- Joins the magnet ring of a joint motor to its shaft, at up to 1,800 rpm and 12.6 N m. The robot reverses often, so inertia counts.
- z toward the rear; mm.
- Magnet ring: steel, rebate 108.4 across with its floor at z 28 and rim at z 29.5; six M2 threads at radius 51.5.
- Sun shaft: 15-tooth spline, module 0.5, 8.22 over the tips, z 24.6 to 32.6, pressed in.
- Encoder gear: a plug of the same spline, 4.2 long, enters from z 37.
- Bearing: bore 15, z 30.2 to 35.2.
- Carrier plate in front: bore 15.4, back at z 27.5.
- Housing wall behind: z 30.6, but z 30 outside radius 49.5.
- Magnets pull hard sideways at assembly; a guide needs three M3 holds at radius 40.
- 1,500 a year.

There are 2.5 to 3.1 mm between carrier and wall, so the disc is a flat web 2 thick, thinned to 1.5 at the rim where the wall comes forward. That leaves 0.5 to 0.6 of air behind it.

Web and hub are turned together from 7075-T6 bar, so the rim runs true to the bearing's journal. Six windows between radii 19 and 45.5 take out weight and leave spokes 10 wide. Three spokes carry the M3 threads for the guide.

The rim, 108.3, drops into the magnet ring's rebate. At peak each M2 screw has to pass only 12.6 / 0.0515 / 6 = 41 N, and its head is sunk flush.

One broach cuts the spline right through, for shaft and encoder gear alike. A 17.4 collar, 0.2 high, stops the bearing by its inner ring and keeps the web off the outer one.

CAD program (FreeCAD, mm):

```python
"""Rotor disc."""

import FreeCAD as App
import Part
from FreeCAD import Vector
from math import acos, asin, cos, degrees, hypot, pi, radians, sin, tan

EDGE = 0.3
LEAD_IN = 0.5
SPIGOT_PLAY = 0.1
CLEARANCE_HOLE = {2: 2.2, 2.5: 2.7, 4: 4.3}
SINK_D = {2: 4.5, 4: 9}  # ISO 10642 heads
OUTPUT_BEARING = (50, 66, 8)
ROTOR_BEARING = (15, 24, 5)
WASHER = (8, 14, 0.3)
JOURNAL_GRIP = 0.005
Z_BEARING = 2.2
Z_BEARING_END = Z_BEARING + OUTPUT_BEARING[2]
SEAT_LIP_T = 1.6
MODULE, PRESSURE_ANGLE = 0.5, 20
SUN_TEETH = 15
SUN_SHIFT = 0.55
THINNING = 0.012  # off every tooth's width, so that the hub's spaces match the sun shaft's teeth
PLANET_W, PLANET_FLOAT = 12, 0.1
Z_RING = Z_BEARING_END + SEAT_LIP_T
Z_PLATE = Z_RING + PLANET_W + PLANET_FLOAT + 2 * WASHER[2]
SPLINE_D = 8.2
HUB_BORE_D = 6.9
PLATE_T = 3
HUB_D = 15
Z_PLATE_BACK, Z_HUB = Z_PLATE + PLATE_T, Z_PLATE + PLANET_FLOAT
ROTOR_D, ROTOR_RIM_T, ROTOR_WEB_T, ROTOR_WEB_D, HUB_STEP, HUB_COLLAR_D = 108.4, 1.5, 2, 96, 0.2, 17.4
Z_ROTOR = Z_PLATE_BACK + 0.5
Z_ROTOR_BEARING = Z_ROTOR + ROTOR_WEB_T + HUB_STEP
ROTOR_SCREW_R = 51.5
ROTOR_THREAD = 2
ROTOR_SPOKES = 6
ROTOR_SPOKE_W, ROTOR_WINDOW_R0, ROTOR_WINDOW_R1, ROTOR_WINDOW_FILLET = 10, 19, 45.5, 4.2
JIG_THREAD, JIG_R, JIG_COUNT = 3, 40, 3  # for the guide that lowers and lifts the rotor against its magnets' pull
Z_ENCODER = 37


def polar(r, angle, z=0):
    return Vector(r * cos(radians(angle)), r * sin(radians(angle)), z)


def around(count, start=0):
    return [start + 360 * k / count for k in range(count)]


def journal_r(bearing):
    return (bearing[0] + JOURNAL_GRIP) / 2


ROTOR_SCREWS = [polar(ROTOR_SCREW_R, a) for a in around(ROTOR_SPOKES)]
JIG_HOLES = [polar(JIG_R, a) for a in around(JIG_COUNT)]


def broken(profile):
    """The corners (r, z) of a turned profile; a third number chamfers that corner."""
    points = []
    for before, (r, z, *size), after in zip(profile[-1:] + profile, profile, profile[1:] + profile[:1]):
        if not size:
            points.append((r, z))
            continue
        for other in (before, after):
            share = size[0] / hypot(other[0] - r, other[1] - z)
            points.append((r + (other[0] - r) * share, z + (other[1] - z) * share))
    return points


def half_section(profile):
    points = [Vector(r, 0, z) for r, z in broken(profile)]
    return Part.Face(Part.makePolygon(points + points[:1]))


def spline(points):
    curve = Part.BSplineCurve()
    curve.interpolate(points)
    return curve.toShape()


def gear_outline(module, teeth, shift=0.0, thinning=THINNING, tip=None, root=None):
    """Involute spur teeth with rounded roots, the first one on +x."""
    pitch, alpha = module * teeth / 2, radians(PRESSURE_ANGLE)
    base, tip, root = pitch * cos(alpha), tip or pitch + module * (1 + shift), root or pitch - module * (1.25 - shift)
    foot = root + 0.2 * module

    def half_angle(r):
        roll = acos(min(base / r, 1))
        return degrees((module * (pi / 2 + 2 * shift * tan(alpha)) - thinning) / (2 * pitch) + tan(alpha) - alpha - tan(roll) + roll)

    radii = [foot + (tip - foot) * k / 6 for k in range(7)]
    rising, falling = [polar(r, -half_angle(r)) for r in radii], [polar(r, half_angle(r)) for r in radii[::-1]]
    tooth = [
        spline(rising),
        Part.Arc(rising[-1], Vector(tip, 0, 0), falling[0]).toShape(),
        spline(falling),
        Part.Arc(falling[-1], polar(root, 180 / teeth), polar(foot, 360 / teeth - half_angle(foot))).toShape(),
    ]
    edges = [edge.rotated(Vector(0, 0, 0), Vector(0, 0, 1), a) for a in around(teeth) for edge in tooth]
    return Part.Face(Part.Wire(edges))


def sector(r0, r1, count, spoke_w):
    """The field between two of so many parallel-sided spokes, the first of which lies on +x."""
    pitch = 360 / count
    a0, a1 = degrees(asin(spoke_w / 2 / r0)), degrees(asin(spoke_w / 2 / r1))
    inner, outer = [polar(r0, a0), polar(r0, pitch - a0)], [polar(r1, a1), polar(r1, pitch - a1)]
    return Part.Face(Part.Wire([
        Part.LineSegment(inner[0], outer[0]).toShape(),
        Part.Arc(outer[0], polar(r1, pitch / 2), outer[1]).toShape(),
        Part.LineSegment(outer[1], inner[1]).toShape(),
        Part.Arc(inner[1], polar(r0, pitch / 2), inner[0]).toShape(),
    ]))


ROTOR_DISC_PROFILE = [
    (HUB_BORE_D / 2, Z_HUB), (HUB_D / 2, Z_HUB, LEAD_IN), (HUB_D / 2, Z_ROTOR), ((ROTOR_D - SPIGOT_PLAY) / 2, Z_ROTOR, EDGE), ((ROTOR_D - SPIGOT_PLAY) / 2, Z_ROTOR + ROTOR_RIM_T),
    (ROTOR_WEB_D / 2 + ROTOR_WEB_T - ROTOR_RIM_T, Z_ROTOR + ROTOR_RIM_T), (ROTOR_WEB_D / 2, Z_ROTOR + ROTOR_WEB_T), (HUB_COLLAR_D / 2, Z_ROTOR + ROTOR_WEB_T),
    (HUB_COLLAR_D / 2, Z_ROTOR_BEARING), (journal_r(ROTOR_BEARING), Z_ROTOR_BEARING), (journal_r(ROTOR_BEARING), Z_ENCODER, LEAD_IN), (HUB_BORE_D / 2, Z_ENCODER)]


def hub_spline():
    return gear_outline(MODULE, SUN_TEETH, SUN_SHIFT, tip=SPLINE_D / 2, root=HUB_BORE_D / 2 + 0.02)


def rotor_window():
    field = sector(ROTOR_WINDOW_R0, ROTOR_WINDOW_R1, ROTOR_SPOKES, ROTOR_SPOKE_W)
    window = field.extrude(Vector(0, 0, ROTOR_WEB_T))
    corners = [e for e in window.Edges if abs(e.Vertexes[0].Z - e.Vertexes[-1].Z) > ROTOR_WEB_T / 2]
    return window.makeFillet(ROTOR_WINDOW_FILLET, corners)


disc = half_section(ROTOR_DISC_PROFILE).revolve(Vector(0, 0, 0), Vector(0, 0, 1), 360)
disc = disc.cut(hub_spline().extrude(Vector(0, 0, Z_ENCODER)))

window = rotor_window().translated(Vector(0, 0, Z_ROTOR))
for a in around(ROTOR_SPOKES):
    disc = disc.cut(window.rotated(Vector(0, 0, 0), Vector(0, 0, 1), a))

hole_r, sink_r = CLEARANCE_HOLE[ROTOR_THREAD] / 2, SINK_D[ROTOR_THREAD] / 2
sink_depth = sink_r - hole_r  # 90 degree heads
for p in ROTOR_SCREWS:
    disc = disc.cut(Part.makeCylinder(hole_r, ROTOR_RIM_T, p + Vector(0, 0, Z_ROTOR)))
    disc = disc.cut(Part.makeCone(hole_r, sink_r, sink_depth, p + Vector(0, 0, Z_ROTOR + ROTOR_RIM_T - sink_depth)))

for p in JIG_HOLES:
    disc = disc.cut(Part.makeCylinder(JIG_THREAD / 2, ROTOR_WEB_T, p + Vector(0, 0, Z_ROTOR)))

result = disc
Part.show(result)
```
